Needed: the bearing housing of a tool swivel that hangs at the tip of a balanced arm, where every kilogram must be lifted too. It holds two sealed bearings, 68 mm outside and 15 mm wide each, one on the other, and carries 1.1 kN hanging from them.

A cap 140 mm across closes it from above with a 3 mm spigot and six 9 mm holes on a 120 mm circle, at 56, 90, 124, 236, 270 and 304° from the forearm's outward direction. Below, the tool's spindle comes out with a 48 mm shoulder, and its 100 mm flange turns 1 mm under the housing. A tongue on the turning tool sweeps past 60 mm from the axis, 11 to 20.5 mm under the housing. A 12 mm steel pin, at 180°, must stop it against a 60 N m push. Build quantity is 200 a year.

Weight at the tip decides the material. In 6061-T6 the drum weighs about 1.2 kg; in steel it would be some 3.4. It is turned in two chuckings and anodised.

The bore is 67.97 mm, a light press on the bearings, and 33 mm deep: 30 for the pair and 3 for the cap's spigot. Under them a lip 4 mm thick, open to 61 mm, carries the hanging load. Its shear is 1,100 N / (π × 68 × 4) = 1.3 MPa.

At 140 mm the outside matches the cap and leaves full metal around the screw circle. The M8 threads are 18 mm deep, because aluminium needs more thread than steel.

The stop pin takes 60 N m / 0.06 m = 1 kN well below the drum. Its reamed hole therefore holds 24 mm of it. Three 6 mm spanner holes are drilled in the rim.

CAD program (FreeCAD, mm):

```python
"""Swivel drum. z = 0 is the forearm's axis, 46 mm above the drum's top face; x points outward along the forearm."""

import FreeCAD as App
import Part
from FreeCAD import Vector
from math import cos, radians, sin, tan

LEAD = 0.5  # lead-in chamfer on turned edges
DOWEL_FIT = 0.03  # a dowel's hole is reamed so much under size
PITCH = {4: 0.7, 5: 0.8, 6: 1, 8: 1.25, 10: 1.5, 12: 1.75, 16: 2}
SWIVEL = 140
SWIVEL_PCD = 120
SWIVEL_Z = (-46, -83)
SWIVEL_BEARING = dict(bore=40, od=68, wide=15, tight=0.03)  # tight in its housing: more where a nut sets its play
SPANNER_HOLE_Z = -74  # in the drum's rim
SWIVEL_PIN = dict(d=12, long=40, deep=24)
SWIVEL_PIN_R = 60
X, Y, Z = Vector(1, 0, 0), Vector(0, 1, 0), Vector(0, 0, 1)


def polar(r, angle):
    return r * cos(radians(angle)), r * sin(radians(angle))


def plain(at, d, depth, along):
    """A blind hole that ends in the drill's point. It starts 1 mm outside the part."""
    r = d / 2
    hole = Part.makeCylinder(r, depth + 1, at - along, along)
    point = Part.makeCone(r, 0, r / tan(radians(59)), at + along * depth, along)
    return hole.fuse(point)


def tapped(at, size, depth, along):
    """A blind tapped hole. It ends in the drill's point, two pitches under its thread."""
    pitch = PITCH[size]
    core = plain(at, round(size - pitch + 0.01, 1), depth + 2 * pitch, along)
    return core.fuse(Part.makeCylinder(size / 2, depth + 1, at - along, along))


def seat(bearing):
    return bearing["od"] - bearing["tight"]


def dowel_hole(at, dowel, along):
    return plain(at, dowel["d"] - DOWEL_FIT, dowel["deep"] + 1, along)


SWIVEL_SCREWS = [polar(SWIVEL_PCD / 2, a) for a in (56, 90, 124, 236, 270, 304)]
SWIVEL_RACE = SWIVEL_Z[0] - 3, SWIVEL_Z[0] - 3 - 2 * SWIVEL_BEARING["wide"]  # top and bottom of the pair of bearings

top, bottom = SWIVEL_Z
seat_r = seat(SWIVEL_BEARING) / 2
drum = Part.makeCylinder(SWIVEL / 2, top - bottom, Vector(0, 0, bottom))
drum = drum.cut(Part.makeCylinder(61 / 2, top - bottom + 2, Vector(0, 0, bottom - 1)))
drum = drum.cut(Part.makeCylinder(seat_r, top - SWIVEL_RACE[1] + 1, Vector(0, 0, SWIVEL_RACE[1])))

# a lead-in on each edge that stands out: all but the corner at the foot of the bearing seat
rims = [e for e in drum.Edges if isinstance(e.Curve, Part.Circle)
        and not (abs(e.Curve.Radius - seat_r) < 0.01 and abs(e.Curve.Center.z - SWIVEL_RACE[1]) < 0.01)]
drum = drum.makeChamfer(LEAD, rims)

holes = [tapped(Vector(x, y, top), 8, 18, -Z) for x, y in SWIVEL_SCREWS]
holes.append(dowel_hole(Vector(-SWIVEL_PIN_R, 0, bottom), SWIVEL_PIN, Z))
holes += [plain(out * (SWIVEL / 2) + Z * SPANNER_HOLE_Z, 6, 5, -out) for out in (X, Y, -Y)]

result = drum.cut(holes)
Part.show(result)
```
